This side deck joins a driverless carrier's central frame to its left covers (left as seen from in front), above the wheels. Datum: vehicle's middle at floor level, X outward, Y positive to the front, Z up.
- Frame wall at x = 200, y = ±770; top face at z = 250. Ribs and gussets from the frame support it.
- Two pallet posts at (350, ±385), feet 66 x 160 with M6 on 40 x 130; up to 4 kN each.
- A rocker pivot welded below at (310, -300), z = 130, pushes up with 7.4 kN, and with as much as 9.5 kN when the front castor on the vehicle's other side carries the whole front.
- The rocker's arm, 20 thick at x = 310, has its crest at z = 244 from y = -538 to -588, falls gently beyond, and swings 2 degrees.
- M8 rubber buffers below at (306, -173) and (306, -427).
- The front castor's seat, a channel 173 x 150 and 44 deep, is welded below at (323, 620). On an uneven floor one castor carries the whole front, and pushes up with as much as 6.2 kN.
- A scanner fills the corner beyond x = 374, y = -738; its tray takes M5 at (395, -722) and (440, -722).
- Posts for the outer covers begin at x = 465; the hood takes M6 there at z = 216, y = 0 and ±330.
- 100 a year.

Post loads of 4 kN go into a plate that ribs and gussets already hold, so 6 mm S235 is enough, and it still gives six turns to an M6 thread. That lets the post feet screw straight into the plate. The front castor's larger load comes in through its deep seat, which ends less than 70 mm from a gusset on one side and from the frame's end cheek on the other. With the castor swivelled toward the cheek, 3.7 kN crosses the wider gap, 69 mm, where the plate is 251 wide: 3,700 x 69 / (251 x 6² / 6) = 170 MPa, and S235 yields at 235. The rocker pivot's load comes in under a rib. Its outer lug, at x = 382, brings about 7.5 kN, as the wheel stands outside the pivot; where that works the rib hardest, 62 mm further in, the rib alone, 6 x 43, sees 7,500 x 62 / (6 x 43² / 6) = 250 MPa, and its S355 yields at 355.

The outer edge is bent down 50 mm. This one bend stiffens the free edge, gives the cover posts a face at x = 465 and takes the hood's three M6 threads.

At full swing the rocker's crest rises about 10 mm, through the plate's top at z = 250. A slot 36 wide gives it 8 mm on each side, and runs into a 130 x 120 opening that clears the rest of the arm. The same opening at the front lies over the castor's seat. The scanner's corner is notched out at x = 370. Holes of 10.5 take weld nuts for the buffers, which are then changed from below. Everything is laser-cut in the flat; the threads follow in a jig.

The model, in build123d:

```python
"""Left wing, drawn in its place: X outward, Y to the front, Z up from the floor."""

import math
from build123d import *

WIDTH = 950
SKIN = 2
SIDE_X = WIDTH / 2
RECESS_X = 374
RECESS_Y = 738
POST_X = 350
POST_Y = 385
HOOD_SCREW_Z = 216
HOOD_SCREW_Y = (-330, 0, 330)
TRAY_SCREWS = [(395, -722), (440, -722)]
POST_PITCH = (40, 130)
TUB_X = 200
TUB_Y = 770
PLATE_T, PLATE_R, WING_Z, WING_SKIRT, WING_SKIRT_Y = 6, 8, 250, 50, 610
WING_UNDER, DOOR_POST_T = WING_Z - PLATE_T, 8
WING_X = SIDE_X - SKIN - DOOR_POST_T
CASTOR_X, CASTOR_Y = 323, 620
ROCKER_T = 20
ROCKER_X = 310
ROCKER_Y = 300
BUFFER_ARM = 127
BUFFER_X = 306
WELD_HOLE = {5: 6, 8: 10.5, 10: 12.5}
Z = Vector(0, 0, 1)
SIDES = (1, -1)


def grid(dx, dy, centre=(0, 0)):
    """Corners of a rectangle, or the ends of a line if one side is 0."""
    return [(centre[0] + a, centre[1] + b) for a in sorted({-dx / 2, dx / 2}) for b in sorted({-dy / 2, dy / 2})]


def outline(*corners):
    """A face through corners (x, y) or (x, y, radius)."""
    points, ends, edges = [Vector(c[0], c[1]) for c in corners], [], []
    for k, corner in enumerate(corners):
        here, radius = points[k], corner[2] if len(corner) > 2 else 0
        back, on = (points[k - 1] - here).normalized(), (points[(k + 1) % len(points)] - here).normalized()
        half = math.radians(back.get_angle(on)) / 2
        ends.append((here + back * (radius / math.tan(half)), here + on * (radius / math.tan(half))))
        if radius:
            edges.append(Edge.make_three_point_arc(ends[-1][0], here + (back + on).normalized() * (radius / math.sin(half) - radius), ends[-1][1]))
    edges += [Edge.make_line(a[1], b[0]) for a, b in zip(ends, ends[1:] + ends[:1]) if (a[1] - b[0]).length > 1e-6]
    face = Face(Wire(edges))
    return face if face.normal_at().Z > 0 else -face


def strip(line, thickness, radius=0):
    """Section of a bent sheet: it lies to the left of the line. A corner (x, y, r) has its own inside radius."""
    points = [Vector(p[0], p[1]) for p in line]
    ways = [(b - a).normalized() for a, b in zip(points, points[1:])]
    near, far = [], []
    for k, here in enumerate(points):
        before, after = ways[max(k - 1, 0)], ways[min(k, len(ways) - 1)]
        shifted = here + Z.cross(before + after) * (thickness / (1 + before.dot(after)))
        inside, turn = line[k][2] if len(line[k]) > 2 else radius, before.cross(after).Z
        radii = (0, 0) if abs(turn) < 1e-9 else (inside + thickness, inside) if turn > 0 else (inside, inside + thickness)
        near.append((here.X, here.Y, radii[0]))
        far.append((shifted.X, shifted.Y, radii[1]))
    return outline(*near, *far[::-1])


POSTS = grid(2 * POST_X, 2 * POST_Y)
POST_HOLES = [p for post in POSTS for p in grid(*POST_PITCH, post)]
BUFFER_Y = [ROCKER_Y + s * BUFFER_ARM for s in SIDES]
WING_TAPS = [([p for p in POST_HOLES if p[0] > 0], 6), (TRAY_SCREWS, 5)]
rear = -1
ways = ()

flat = WING_X - PLATE_R - PLATE_T
with BuildPart() as plate:
    extrude(Plane.XZ * strip([(WING_X, WING_Z - WING_SKIRT), (WING_X, WING_Z), (flat - 1, WING_Z)], PLATE_T, PLATE_R), amount=WING_SKIRT_Y, both=True)
    with BuildSketch(Plane.XY.offset(WING_UNDER)):
        add(outline((TUB_X, -TUB_Y), (RECESS_X - 4, -TUB_Y), (RECESS_X - 4, 2 - RECESS_Y, 8), (flat, 2 - RECESS_Y, 5), (flat, TUB_Y, 20), (TUB_X, TUB_Y)))
        with Locations(grid(0, 2 * CASTOR_Y, (CASTOR_X, 0))):
            RectangleRounded(130, 120, 25, mode=Mode.SUBTRACT)
        with Locations((330, 0)):
            RectangleRounded(190, 110, 25, mode=Mode.SUBTRACT)
        for middle, size in (((ROCKER_X, rear * 545), (ROCKER_T + 16, 100)), *ways):  # for the rocker's hump
            with Locations(middle):
                RectangleRounded(*size, 8, mode=Mode.SUBTRACT)
        for holes, d in WING_TAPS + [([(BUFFER_X, rear * y) for y in BUFFER_Y], WELD_HOLE[8])]:
            with Locations(holes):
                Circle(d / 2, mode=Mode.SUBTRACT)
    extrude(amount=PLATE_T)
    with Locations(Plane.YZ.offset(WING_X)), Locations([(y, HOOD_SCREW_Z) for y in HOOD_SCREW_Y]):
        Hole(6 / 2, PLATE_T)

result = plate.part
```
